An axial pump impeller in a pool robot needs a duct that straightens its jet and keeps fingers away. Along the axis from the pump seat's face, the blades turn from 21 to 34 mm, 62 mm across on a 22 mm hub, at up to 3,000 rpm; the outlet grille rests at 52 mm and is held by one 3.5 mm screw on the axis. The seat offers two bosses with 2.9 mm screw holes, 43 mm either side of the axis; they are 6.7 mm across and stand 5.2 mm above its plate. The motor's flange, 62 mm across and 4 mm high, lies between them. Its four screwed ears, 7 mm wide, reach 37.5 mm from the axis; seen from the outlet, they lie 54° anticlockwise and 36° clockwise of each boss. Water comes in from all round below the blades. From the outlet, a finger 5.6 mm thick must not reach them. The yearly number is 20,000.

The duct's bore is 64 mm, which leaves the blades 1 mm at their tips. It begins 19 mm above the seat with a flared mouth. Above the motor's flange that leaves 2π x 31 x 15 = 2,920 mm², against 2,837 mm² in the duct, so the stream is not squeezed on its way in.

Behind the blades, five vanes take the swirl out and carry a 22 mm hub, whose hole takes the grille's screw. Three rings between hub and wall leave gaps of 4.1 to 4.3 mm, too narrow for the finger. They start about 4 mm behind the blades.

Thin bars hang round the inlet and keep larger things out. But their gaps of 8.5 to 10 mm let a child's finger through to the blades, and so does the gap between the ribs of each foot. Each of these 20 gaps must get one more bar, which leaves 3 to 4.3 mm. Over the flange's ears the new bars must end 6 mm above the seat, clear of the screws. The 36 bars, on average 2.2 mm wide and 23 mm long, then leave (219 - 79) x 23 = 3,220 mm² round the inlet, less about 160 mm² for the ears: still more than in the duct. Two ribbed feet stand on the bosses. All of it is one ABS moulding: the core forms the bore up to the vanes, and vanes and rings taper so that the other half draws off.

The model, in FreeCAD:

```python
"""Guide ring. The impeller's duct, with vanes that take the swirl out of the jet.
Z points along the jet and counts from the outlet: the pump seat's face is at z = -58."""

import math
import FreeCAD as App
import Part
from FreeCAD import Vector

WALL = 2.5
FINE_DRAFT = 0.5
PILOT = {2.9: 2.4, 3.5: 2.9, 4.2: 3.4}  # cored holes for tapping screws
CLEAR = {2.9: 3.4, 3.5: 4, 4.2: 4.7}
PUMP_SEAT = -58
RING_TOP = -6
RING_BOTTOM = -39
RING_R = 32
FOOT_X = 38.3
LEG_X = 43
HUB_R = 11
VANES = 5
GUARD_BARS = 20
GUARD_RINGS = (16, 21.5, 27)
ORIGIN = Vector(0, 0, 0)
X_AXIS = Vector(1, 0, 0)
Z_AXIS = Vector(0, 0, 1)


def lean(height, angle):
    return abs(height) * math.tan(math.radians(angle))


def rect(x0, x1, y0, y1, z):
    return Part.makePolygon([Vector(x0, y0, z), Vector(x1, y0, z), Vector(x1, y1, z), Vector(x0, y1, z), Vector(x0, y0, z)])


def both(solid):
    """The solid and its mirror image on the other side."""
    return [solid, solid.mirror(ORIGIN, X_AXIS)]


def rib(x0, x1, half, start, end, draft):
    """A bar along x, 2 * half wide, that narrows by the draft from start to end."""
    inset = lean(end - start, draft)
    low, high = (0, inset) if end > start else (inset, 0)
    solid = Part.makeWedge(x0 + low, min(start, end), -half + low, -half + high, x0 + high,
                           x1 - low, max(start, end), half - low, half - high, x1 - high)
    return solid.rotated(ORIGIN, X_AXIS, 90)


def turn(*points, seam=0):
    """Revolves a profile of (radius, height). The seam is at the given angle."""
    corners = [Vector(r, 0, z) for r, z in points]
    face = Part.Face(Part.makePolygon(corners + corners[:1]))
    return face.revolve(ORIGIN, Z_AXIS, 360).rotated(ORIGIN, Z_AXIS, seam)


def hole(d, start, end, lead=0, draft=0):
    """A hole with a lead-in chamfer at start."""
    mouth = [(d / 2 + lead, start), (d / 2, start + (lead if end > start else -lead))] if lead else [(d / 2, start)]
    return turn((0, start), *mouth, (d / 2 - lean(end - start, draft), end), (0, end))


def pilot(screw, start, end):
    """The cored hole for a tapping screw."""
    return hole(PILOT[screw], start, end, 0.3, FINE_DRAFT)


# the ring's seam lies under a leg
ring = turn((RING_R, RING_TOP - 14), (RING_R + 0.15, RING_TOP), (RING_R + 2.2, RING_TOP), (RING_R + 2.6, RING_BOTTOM + 5), (RING_R + 5, RING_BOTTOM + 1), (RING_R + 5, RING_BOTTOM), (RING_R + 2.6, RING_BOTTOM),
            (RING_R + 0.8, RING_BOTTOM + 2), (RING_R + 0.15, RING_BOTTOM + 5), seam=9)
parts = [turn((0, RING_TOP), (HUB_R - 0.2, RING_TOP), (HUB_R, RING_TOP - 14), (HUB_R - 2.2, RING_TOP - 14), (HUB_R - 2.4, RING_TOP - WALL), (3.7, RING_TOP - WALL), (3.5, RING_TOP - 13), (0, RING_TOP - 13), seam=90)]

vane = rib(HUB_R - 1, RING_R + 1, 1.1, RING_TOP - 14, RING_TOP - 1, 2)
parts += [vane.rotated(ORIGIN, Z_AXIS, 90 + k * 360 / VANES) for k in range(VANES)]
for r in GUARD_RINGS:  # with gaps under 4.5 mm they keep a child's finger off the blades
    parts.append(turn((r - 0.7, RING_TOP - 14), (r + 0.7, RING_TOP - 14), (r + 0.55, RING_TOP - 7), (r - 0.55, RING_TOP - 7), seam=90))

for y in (-5.5, 5.5):
    parts += both(Part.makeLoft([rect(FOOT_X, LEG_X + 5, y - 1.4, y + 1.4, PUMP_SEAT + 1),
                                 rect(RING_R + 5.2, LEG_X + 1, y - 1.2, y + 1.2, RING_BOTTOM)], True, True))
    parts += both(Part.makeLoft([rect(RING_R + 2.4, LEG_X + 1, y - 1.2, y + 1.2, RING_BOTTOM),
                                 rect(RING_R + 0.6, RING_R + 3.5, y - 0.9, y + 0.9, RING_TOP - 8)], True, True))
parts += both(Part.makeBox(LEG_X + 5 - FOOT_X, 14, WALL + 1, Vector(FOOT_X, -7, PUMP_SEAT - 1)))

bar = rib(RING_R + 2.7, RING_R + 4.9, 1.2, RING_BOTTOM, PUMP_SEAT - 4, FINE_DRAFT)
for k in range(GUARD_BARS):  # with gaps of 8.5 to 10 mm they keep larger things out of the inlet, but not a child's finger
    angle = (k + 0.5) * 360 / GUARD_BARS
    if abs(RING_R * math.sin(math.radians(angle))) > 7:
        parts.append(bar.rotated(ORIGIN, Z_AXIS, angle))

duct = ring.multiFuse(parts).removeSplitter()

for x in (LEG_X, -LEG_X):
    duct = duct.cut(hole(7, PUMP_SEAT - 1, PUMP_SEAT, 0.3).translated(Vector(x, 0, 0)))
    duct = duct.cut(hole(CLEAR[2.9], PUMP_SEAT - 1, PUMP_SEAT + 3).translated(Vector(x, 0, 0)))
duct = duct.cut(pilot(3.5, RING_TOP, RING_TOP - 14))

result = duct.removeSplitter()
Part.show(result)
```
